An aluminium valve block slides onto the thinner tail of a steel piston rod and is clamped forward by a nut. The rod's step is too small to bear on aluminium, so a piece between them must spread the load.

Take the large end of the step as datum. There the rod is 15.74 mm, and it narrows to 14.25 mm through a cone at 30° to the axis. The block's front face lies 2.5 mm aft of the datum. Its 14.29 mm bore widens at 30° to the axis, to 15.29 mm at that face, which is flat for at least 13 mm around the axis. At the end of the stroke the cylinder comes within 1.5 mm of the datum, so nothing may stand forward of it.

Clamping is 2.5 kN, rising to about 3.2 kN with temperature, between -54 and +82 °C. The piece must centre itself and slide on over the tail, past three O-rings that stand 0.3 mm proud of it. 300 a year.

Resting directly on the rod, the block would sit on the cone with the mouth of its bore, from 15.29 down to 14.29 mm. That is only 23 mm² of projected area, and 3.2 kN would press on it with 138 MPa and wedge the bore open. A 22 mm washer raises that to 196 mm² and 16 MPa, which the aluminium carries easily.

The washer is 2.5 mm thick, to fill the gap exactly. Its front has a conical seat matching the rod, from 15.74 down to 14.35 mm over 1.2 mm of depth, so it centres itself and ends flush with the datum. The remaining 1.3 mm is a plain bore, 0.1 over the tail.

The seat itself sees 3.2 kN on 33 mm² of projected area, about 97 MPa, so the washer is 42CrMo4 steel. It is turned, with the cone bored from the bar's end, then parted off and ground on its back so that the block sits square. The cone leads the washer over the O-rings, and the bore's edge at the back is deburred after grinding, so that it doesn't cut them.

The model, in CadQuery:

```python
"""Thrust washer."""

from math import radians, tan
import cadquery as cq

FINISHED_ROD_D = 15.82
CHROME = 0.04
ROD_D = round(FINISHED_ROD_D - 2 * CHROME, 2)
THRUST_T = 2.5
THRUST_D = 22
THRUST_BORE = 14.35
SEAL_RAMP = 30


def ramp_l(large_d, small_d, angle=SEAL_RAMP):
    return (large_d - small_d) / 2 / tan(radians(angle))


def half_section(points, plane="XZ"):
    """Half the section of a round piece, from (diameter, length) points."""
    return cq.Workplane(plane).polyline([(d / 2, z) for d, z in points]).close()


THRUST_SEAT = [(ROD_D, 0), (THRUST_BORE, ramp_l(ROD_D, THRUST_BORE))]

washer = half_section(
    [*THRUST_SEAT, (THRUST_BORE, THRUST_T), (THRUST_D, THRUST_T), (THRUST_D, 0)]
).revolve(360, (0, 0, 0), (0, 1, 0))

result = washer
```
